- Encloses the back and both sides of the drive column of a benchtop lab instrument. It comes off to the rear for service.
- Datum: top of the base plate, column's centre line.
- Cap: 138 mm wide, 168 mm deep, underside at 445 mm, rear corners of 25 mm radius. The cover's outside is flush with it.
- Inside it: a top plate and the cap's spigot, both 134.4 mm wide, with 23.5 mm rear corners.
- M3 threads to the rear, 1.5 mm inside the cap's outline, at x = ±30 and heights 6, 405 and 440.
- Heat sources near the back: circuit board at heights 40 to 150, motor at 304 to 400.
- Wiped with ethanol; no fingers may get in.
- 150 a year.

One folded sheet can form back and sides, open at the front so that it slides on from behind. I use 1.5 mm mild steel, powder-coated to stand wiping. That thickness fills the step between the threaded edges and the cap's outline.

The rear corners follow the cap, so they are rolled to 25 mm outside rather than folded sharp. Inside they are 23.5 mm and lie against the top plate and the spigot. At the sides 0.3 mm stays free, and the same at the bottom. The cap rests on the cover, which is 444.7 mm high.

Six 3.4 mm holes in the flat back meet the threads. Two groups of six slots, each 50 x 4 mm, let air through: one behind the board at 60 to 110 mm, one behind the motor at 330 to 380 mm. A finger does not pass a 4 mm slot. All holes lie in the flat back, clear of the rolled corners.

The model, in CadQuery:

```python
"""Column cover. z = 0 is the top of the base plate, x = 0 the column's middle; y = 0 lies 62 mm in front of the column."""

import cadquery as cq


def grid(xs, ys):
    return [(x, y) for y in ys for x in xs]


def row(count, pitch, middle=0):
    return [middle + (k - (count - 1) / 2) * pitch for k in range(count)]


CLEAR = {2.5: 2.9, 3: 3.4, 4: 4.5, 5: 5.5}
SHEET = 1.5
SEAM = 0.3
BASE_Z = 85
BASE_T = 10
TABLE_Z = BASE_Z + BASE_T
VENT = (50, 4)
COLUMN_W = 138
COLUMN_FRONT = 62
COLUMN_BACK = 230
COLUMN_R = 25
CAP_Z = 540
SPIGOT = 10
PLATE_T = 10
FRAME_H = 400
TOP_Z = TABLE_Z + FRAME_H
CLEAT, COVER_XS = 12, row(2, 60)
COVER_BOLTS = grid(COVER_XS, (TABLE_Z + CLEAT / 2, TOP_Z + PLATE_T / 2, CAP_Z - SPIGOT / 2))
COVER_VENTS = grid([0], row(6, 10, 180) + row(6, 10, 450))


def above(z0, points):
    """Points of a standing plate, with their heights counted from its own origin."""
    return [(u, z - z0) for u, z in points]


def column(inset=0):
    """The column's body, set in from its outside at the sides and the back."""
    return (
        cq.Workplane("XY", origin=(0, COLUMN_FRONT, SEAM))
        .box(
            COLUMN_W - 2 * inset,
            COLUMN_BACK - inset - COLUMN_FRONT,
            CAP_Z - TABLE_Z - SEAM,
            centered=(True, False, False),
        )
        .edges("|Z and >Y")
        .fillet(COLUMN_R - inset)
    )


cover = (
    column()
    .cut(column(SHEET))
    .copyWorkplane(cq.Workplane("XZ", origin=(0, COLUMN_BACK, 0)))
    .pushPoints(above(TABLE_Z, COVER_BOLTS))
    .circle(CLEAR[3] / 2)
    .cutBlind(SHEET)
    .pushPoints(above(TABLE_Z, COVER_VENTS))
    .slot2D(*VENT)
    .cutBlind(SHEET)
)

result = cover
```
